- Output of a small servo: the last wheel, the horn's seat and the moving end stop.
- Datum: underside of the toothed wheel z 0, output axis.
- Driven by a pinion 6.65 mm away: module 0.475, 8 teeth, 23.5°, shift +0.1, z −0.3 to 4.7.
- A 2.5 mm steel spindle, knurled where it is held, sits inside from below, up to z 5. It turns the potentiometer.
- Ball bearing, 6 mm bore, 2.5 wide, underside z 4.9. Above it the housing narrows to 7.4 mm, z 7.5 to 8.25.
- Horn: common 25-tooth spline, 5.9 over tips, 5.4 at roots, z 8.85 to 11.85; held by a 2.3 mm thread-forming screw reaching z 6.65.
- Two fixed posts, radius 2.7 to 4.85, tops z −0.9, have faces 101° either side of the direction away from the pinion. Travel is 90° each way; the floor between them is at z −2.8.
- Housing radius 5.2.
- 0.34 N m at stall on 6 V, 0.39 into a stop.
- 50,000 a year.

One moulding carries the torque from teeth to spline, so no joint between them can slip. PA6-GF30 is injected round the spindle, which grips it over 5 mm.

The centre distance gives 20 teeth, and at stall they carry 0.34 / 0.00475 = 72 N over a 4.75 mm face.

Posts at 101° and 90° of travel leave 11° for half the stop lug, so it is 22° wide. It hangs 1.9 mm down, overlaps the posts by 1.0 mm and has 0.9 mm rounds at its root. The pinion never reaches the rim above it, so three tooth gaps there are left solid to back the lug.

The bearing's ring is pressed onto a 6.03 mm journal against a 6.9 mm shoulder. The screw's 2.0 mm pilot stops 1 mm above the spindle. The gate lies in a well 0.6 mm deep in the spline's end, so its stub can't lift the horn.

The part in FreeCAD (millimetres):

```python
"""Output gear. Moulded onto its spindle, whose knurl is drawn plain."""

import math
import FreeCAD as App
import Part
from FreeCAD import Vector


class Teeth:
    def __init__(self, module, count, shift, angle, foot, tip):
        self.module, self.count, self.shift = module, count, shift
        self.angle, self.foot, self.tip = angle, foot, tip


WIDTH = 12
LEAD_IN = 0.3
OUTPUT_WHEEL = Teeth(0.475, 20, -0.1, 23.5, 4.38, 5.1)
BACKLASH = 0.03  # in each mesh; with the play of the bores it leaves the horn about one degree
WHEEL_GAP = 0.4
OUTPUT_GAP = 0.3
FIRST_Z, FIRST_FACE = 17.95, 1.0
SECOND_Z = FIRST_Z + FIRST_FACE + WHEEL_GAP
SECOND_FACE = 1.7
THIRD_Z, THIRD_FACE = SECOND_Z + SECOND_FACE + WHEEL_GAP, 2.8
OUTPUT_Z, OUTPUT_FACE = THIRD_Z + THIRD_FACE + OUTPUT_GAP, 4.75
LUG_HALF_ANGLE, LUG_H, LUG_FROM_R, LUG_BLANK_GAPS = 11, 1.9, 2.3, 3
STOP_ROOT_R = 0.9
SPLINE_GATE_R = 1.7
GATE_WELL_D = 1.3
GATE_WELL_DRAFT = 5
SPLINE_WELL_H = 0.6
UPPER_BEARING = (6, 10, 2.5)
UPPER_BEARING_Z = 29.45
BEARING_GRIP = 0.03
UPPER_SHOULDER_D = 6.9
SPINDLE_D = 2.5
SPINDLE_EMBED = 5
SPLINE_TEETH = 25
SPLINE_D = 5.9
SPLINE_ROOT_D = 5.4
SPLINE_L = 3
HORN_Z = 33.4
HORN_SCREW_HOLE_D, HORN_SCREW_PILOT_D, HORN_SCREW_PILOT_L = 2.5, 2.0, 5.8
COUNTERSINK_ANGLE = 82
FORWARD, BACK = 90, -90  # toward the pinion, away from it


def polar(r, degrees, z=0):
    return Vector(r * math.cos(math.radians(degrees)), r * math.sin(math.radians(degrees)), z)


def half_tooth(teeth, r):
    """Half the angle that an involute tooth takes up at radius r, in degrees."""
    involute = lambda a: math.tan(a) - a
    alpha, pitch_r = math.radians(teeth.angle), teeth.module * teeth.count / 2
    thickness = teeth.module * (math.pi / 2 + 2 * teeth.shift * math.tan(alpha)) - BACKLASH / 2
    return math.degrees(thickness / (2 * pitch_r) + involute(alpha) - involute(math.acos(min(1, pitch_r * math.cos(alpha) / r))))


def base_radius(teeth):
    return teeth.module * teeth.count / 2 * math.cos(math.radians(teeth.angle))


def root_radius(teeth):
    """The bottom of the full round that joins two flanks at their feet."""
    half_gap = math.radians(180 / teeth.count - half_tooth(teeth, teeth.foot))
    lean = half_gap + math.acos(min(1, base_radius(teeth) / teeth.foot))
    return teeth.foot * (math.cos(half_gap) - math.sin(half_gap) * (1 - math.sin(lean)) / math.cos(lean))


def gear_outline(teeth, facing):
    """A spur gear with fully rounded roots, and with a gap toward the angle facing."""
    step, foot, tip = 360 / teeth.count, teeth.foot, teeth.tip
    flank = [(r, half_tooth(teeth, r)) for r in (foot + (tip - foot) * f for f in (0, 0.06, 0.2, 0.42, 0.7, 1))]
    at_foot, at_tip = flank[0][1], flank[-1][1]
    edges = []
    for k in range(teeth.count):
        middle = facing + step * (k + 0.5)
        rising, falling = Part.BSplineCurve(), Part.BSplineCurve()
        rising.interpolate([polar(r, middle - a) for r, a in flank])
        falling.interpolate([polar(r, middle + a) for r, a in reversed(flank)])
        edges += [
            rising.toShape(),
            Part.LineSegment(polar(tip, middle - at_tip), polar(tip, middle + at_tip)).toShape(),
            falling.toShape(),
            Part.Arc(polar(foot, middle + at_foot), polar(root_radius(teeth), middle + step / 2), polar(foot, middle + step - at_foot)).toShape(),
        ]
    return Part.Face(Part.Wire(edges))


def spline_outline(z):
    step = 360 / SPLINE_TEETH
    tooth = [(SPLINE_ROOT_D, -0.42), (SPLINE_D, -0.08), (SPLINE_D, 0.08), (SPLINE_ROOT_D, 0.42)]
    points = [polar(d / 2, FORWARD + step * (k + part), z) for k in range(SPLINE_TEETH) for d, part in tooth]
    return Part.Face(Part.makePolygon(points + points[:1]))


def sector(r, middle, half_angle):
    start, end = polar(r, middle - half_angle), polar(r, middle + half_angle)
    return Part.Face(Part.Wire([
        Part.LineSegment(Vector(0, 0, 0), start).toShape(),
        Part.Arc(start, polar(r, middle), end).toShape(),
        Part.LineSegment(end, Vector(0, 0, 0)).toShape(),
    ]))


def slot(length, r, z):
    """A slot from the axis along x; length is between the centres of its ends."""
    return Part.Wire([
        Part.LineSegment(Vector(0, -r, z), Vector(length, -r, z)).toShape(),
        Part.Arc(Vector(length, -r, z), Vector(length + r, 0, z), Vector(length, r, z)).toShape(),
        Part.LineSegment(Vector(length, r, z), Vector(0, r, z)).toShape(),
        Part.Arc(Vector(0, r, z), Vector(-r, 0, z), Vector(0, -r, z)).toShape(),
    ])


shoulder, spline, journal_r = UPPER_BEARING_Z - OUTPUT_Z, HORN_Z - OUTPUT_Z, (UPPER_BEARING[0] + BEARING_GRIP) / 2
top = spline + SPLINE_L

# stop lug, rounded at its root
lug = sector(OUTPUT_WHEEL.tip + LEAD_IN, BACK, LUG_HALF_ANGLE).extrude(Vector(0, 0, -LUG_H))
lug = lug.cut(Part.makeCylinder(LUG_FROM_R, LUG_H, Vector(0, 0, -LUG_H)))
gear = Part.makeCylinder(WIDTH / 2, OUTPUT_FACE).fuse(lug).removeSplitter()
lug_root = [e for e in gear.Edges if isinstance(e.Curve, Part.Line) and abs(e.CenterOfMass.z) < 1e-4]
gear = gear.makeFillet(STOP_ROOT_R, lug_root)

# teeth; over the lug, where the pinion never comes, the rim is left blank
height = Vector(0, 0, LUG_H + OUTPUT_FACE)
blank = sector(OUTPUT_WHEEL.tip + 0.01, BACK, LUG_BLANK_GAPS * 180 / OUTPUT_WHEEL.count).extrude(height)
rim = gear_outline(OUTPUT_WHEEL, FORWARD).extrude(height).fuse(blank).removeSplitter()
gear = gear.common(rim.translated(Vector(0, 0, -LUG_H)))

bearing_top = shoulder + UPPER_BEARING[2]
collar = Part.makeCylinder(UPPER_SHOULDER_D / 2, shoulder - OUTPUT_FACE, Vector(0, 0, OUTPUT_FACE))
journal = Part.makeCylinder(journal_r, UPPER_BEARING[2], Vector(0, 0, shoulder))
neck = Part.makeCone(journal_r, SPLINE_D / 2 + 0.01, spline - bearing_top, Vector(0, 0, bearing_top))
splines = spline_outline(spline).extrude(Vector(0, 0, SPLINE_L))
# lead-in
splines = splines.common(Part.makeCone(SPLINE_D / 2 - LEAD_IN + SPLINE_L, SPLINE_D / 2 - LEAD_IN, SPLINE_L, Vector(0, 0, spline)))
gear = gear.multiFuse([collar, journal, neck, splines]).removeSplitter()

pilot = Part.makeCylinder(HORN_SCREW_PILOT_D / 2, HORN_SCREW_PILOT_L, Vector(0, 0, top - HORN_SCREW_PILOT_L))
sink_h = (HORN_SCREW_HOLE_D - HORN_SCREW_PILOT_D) / 2 / math.tan(math.radians(COUNTERSINK_ANGLE / 2))
countersink = Part.makeCone(HORN_SCREW_PILOT_D / 2, HORN_SCREW_HOLE_D / 2, sink_h, Vector(0, 0, top - sink_h))
gear = gear.cut(pilot).cut(countersink)

# well for the gate, open to the screw's hole
well_floor_r = GATE_WELL_D / 2 - SPLINE_WELL_H * math.tan(math.radians(GATE_WELL_DRAFT))
well = Part.makeLoft([slot(SPLINE_GATE_R, well_floor_r, top - SPLINE_WELL_H), slot(SPLINE_GATE_R, GATE_WELL_D / 2, top)], True, True)
gear = gear.cut(well)
gear = gear.cut(Part.makeCylinder(SPINDLE_D / 2, SPINDLE_EMBED))

result = gear.removeSplitter()
Part.show(result)
```
